A stepper motor stands upright behind the moving head of a ball launcher, and this part hides it, keeps hands off and lets its warm air escape. Measured from the motor's axis (x forward) and up from the rim of the tray below: the motor is 42.3 mm square and ends at 42, its connector reaches x −27.5 between heights 28 and 36, and the tray's rim spans x −60 to 33 and y ±38, with two 2.9 mm tapping screws coming up at x −44, y ±23 from seats at height 24. The head swings past in front, so nothing may pass x 33; air enters through the tray, and 4,000 are needed each year.

The cover follows what is under it in three steps. The lowest is 7 mm high and sits on the tray. The second, to 40 mm, covers the two screw seats behind the motor. The third, to 66 mm, stands over the motor with some 6 mm of air at its sides and 22 mm above it.

Warm air rises, so the vents are at the top: twelve slots of 2 × 18 mm in each side wall, all above the motor's end. They are too narrow for fingers.

I mould it in ABS with 2.2 mm walls and paint it. The steps draw upward with 1° of draft, and the side vents need one slide on each side of the mould. Two bosses hang from the second step's roof to meet the screws from below, so no screw shows. The front face is at x 31.5, clear of the head.

CAD program (FreeCAD, mm):

```python
"""Motor cover. Here the motor's axis stands at x -75, and the tray's rim lies at z 856."""

from math import radians, tan
import FreeCAD as App
import Part
from FreeCAD import Vector

DRAFT = 1.0
FINE_DRAFT = 0.6
SMALL_PILOT = 2.3
SMALL_BOSS = 6.0
TRAY_TOP = 856
COVER_FRONT, COVER_STEPS = -43.5, [(-134, 37, 863), (-129, 34, 896), (-106, 30, 922)]  # rear, half width, top
COVER_WALL, COVER_SLOTS, COVER_SLOT, COVER_SLOT_AT = 2.2, 12, (2, 18), (-75, 907)
TRAY_SCREWS, TRAY_SEAT = [(-119, -23), (-119, 23)], 880


def level_edges(shapes, z):
    """The edges that lie at height z."""
    return [e for s in shapes for e in s.Edges if all(abs(v.Z - z) < 0.01 for v in e.Vertexes)]


def block(x0, x1, half, radius, root, tip, edge=0.0):
    """A rounded rectangle raised from root to tip, its walls leaning in by DRAFT, the tip's edge rounded."""
    tip_radius = radius - lean_over(tip - root)
    ways = [Vector(1, 0, 0), Vector(0, 1, 0), Vector(-1, 0, 0), Vector(0, -1, 0)]
    centres = [
        Vector(x1 - radius, half - radius, 0),
        Vector(x0 + radius, half - radius, 0),
        Vector(x0 + radius, radius - half, 0),
        Vector(x1 - radius, radius - half, 0),
    ]
    up = Vector(0, 0, 1)
    faces = []
    for i in range(4):
        centre, following = centres[i], centres[(i + 1) % 4]
        way, side = ways[i], ways[(i + 1) % 4]
        low, high = way * radius + up * root, way * tip_radius + up * tip
        # conical corner
        faces.append(Part.makeLine(centre + low, centre + high).revolve(centre, up, 90))
        # flat wall to the next corner
        low, high = side * radius + up * root, side * tip_radius + up * tip
        faces.append(Part.Face(Part.makePolygon(
            [centre + low, following + low, following + high, centre + high, centre + low])))
    caps = [Part.Face(Part.Wire(Part.sortEdges(level_edges(faces, z))[0])) for z in (root, tip)]
    skin = Part.makeCompound(faces + caps)
    skin.sewShape()
    solid = Part.makeSolid(skin.Shells[0])
    if edge:
        solid = solid.makeFillet(edge, level_edges([solid], tip))
    return solid


def posts(points, d, root, tip):
    """Drafted round bosses, d across at the tip."""
    high = abs(tip - root)
    way = Vector(0, 0, 1 if tip > root else -1)
    return [Part.makeCone(d / 2 + lean_over(high, FINE_DRAFT), d / 2, high, Vector(x, y, root), way)
            for x, y in points]


def pilots(points, d, mouth, floor):
    """Drafted holes for tapping screws, d across half way down."""
    return posts(points, d - lean_over(abs(floor - mouth), FINE_DRAFT), mouth, floor)


def lean_over(length, lean=DRAFT):
    return length * tan(radians(lean))


def cover_steps(inset):
    """The motor cover's three stepped blocks, or with inset the room in them."""
    steps = []
    for k, (rear, half, top) in enumerate(COVER_STEPS):
        edge = (1.5, 2, 2.8)[k] - 0.8 * inset if k or not inset else 0
        steps.append(block(rear + inset, COVER_FRONT - 0.3 * k - inset, half - inset, 4.2 - inset,
                           TRAY_TOP, top - inset, edge))
    return steps[0].fuse(steps[1]).removeSplitter().fuse(steps[2]).removeSplitter()


roof = COVER_STEPS[1][2] - COVER_WALL
cover = cover_steps(0).cut(cover_steps(COVER_WALL))

width, height = COVER_SLOT
half = COVER_STEPS[2][1]
slots = []
for i in range(COVER_SLOTS):
    x = COVER_SLOT_AT[0] + (i - (COVER_SLOTS - 1) / 2) * 2 * width
    slots.append(Part.makeBox(width, 2 * half, height,
                              Vector(x - width / 2, -half, COVER_SLOT_AT[1] - height / 2)))
cover = cover.cut(slots)

cover = cover.fuse(posts(TRAY_SCREWS, SMALL_BOSS, roof, TRAY_SEAT)).removeSplitter()
cover = cover.cut(pilots(TRAY_SCREWS, SMALL_PILOT, TRAY_SEAT, roof - 0.3))

result = cover
Part.show(result)
```
